Pressing this lever down clamps a vacuum cleaner's head onto its tank. Measure from the pivot axis; "in" means toward the tank.
- It turns on a 3 mm pin through a base 16 mm wide, which sits between its sides.
- The tank's wall is 10 mm in from the pivot.
- It pulls a loop of 2.5 mm spring wire. The loop's far end hooks over the head, 42 mm straight above the pivot.
- Loop pull when shut: 110 N; up to 210 N when the machine is lifted by its head.
- It must stay shut by itself, and open and close with one hand, at 50 N or less.
- Wet hands, detergents.
- Two per machine, 40,000 a year.

To stay shut without a catch, the loop must pull past the pivot. Its eyes sit 3 mm in and 14 mm below, so the line of pull passes 2.2 mm inside the pivot and presses the lever toward the tank. A heel on each cheek then rests on the tank's wall and ends the travel.

The handle part reaches 53 mm below the pivot. Even with the full 110 N at the whole 14.3 mm radius of the eyes, the finger needs only 110 × 14.3/50 = 31 N.

The lever is a channel of 1.2 mm 304 stainless, 19 mm wide outside, so it clears the base by 0.3 mm each side. Low flanges stiffen it nearly to the end, where a flat 13 mm tongue with round corners meets the finger. The eyes are 2.8 mm for the 2.5 mm wire. A progressive die pierces, trims and folds it.

CAD program (CadQuery, mm):

```python
"""Latch lever."""

import cadquery as cq

latch_t = 1.2
rivet_hole = 3.2
flange_h = 5
lever_y, lever_back, lever_l, lever_top, eye, eye_d = 9.5, 6.7, 53, 4.6, (-3, -14), 2.8
cheek = [(lever_back, lever_top), (-4.5, lever_top), (-10.1, -12), (-10.1, -19), (lever_back - flange_h, -29), (lever_back - flange_h, -47), (lever_back, -47)]
tongue_y, cheek_radii = lever_y - 2 * latch_t - 0.6, (0, 3, 2, 2, 2, 1)


def channel(back, way, half):
    """A long U of latch sheet with its back at x = back; its legs point along way."""
    def block(t):
        x, end = back + way * t, back + way * 20
        return (
            cq.Workplane("XY")
            .center((x + end) / 2, 0)
            .rect(abs(end - x), 2 * (half - t))
            .extrude(60, both=True)
            .edges("|Z")
            .edges("<X" if way > 0 else ">X")
            .fillet(2 * latch_t - t)
        )

    return block(0).cut(block(latch_t))


side = cq.Workplane("XZ").polyline(cheek).close().extrude(10, both=True)
for (x, z), radius in zip(cheek, cheek_radii):
    if radius:
        side = side.edges("|Y").edges(cq.selectors.NearestToPointSelector((x, 0, z))).fillet(radius)

holes = (
    cq.Workplane("XZ")
    .circle(rivet_hole / 2)
    .moveTo(*eye)
    .circle(eye_d / 2)
    .extrude(10, both=True)
)

tongue = (
    cq.Workplane("YZ", origin=(lever_back - latch_t, 0, 0))
    .center(0, -lever_l / 2)
    .rect(2 * tongue_y, lever_l)
    .extrude(latch_t)
    .edges("|X")
    .edges("<Z")
    .fillet(5)
)

result = channel(lever_back, -1, lever_y).intersect(side).cut(holes).union(tongue)
```
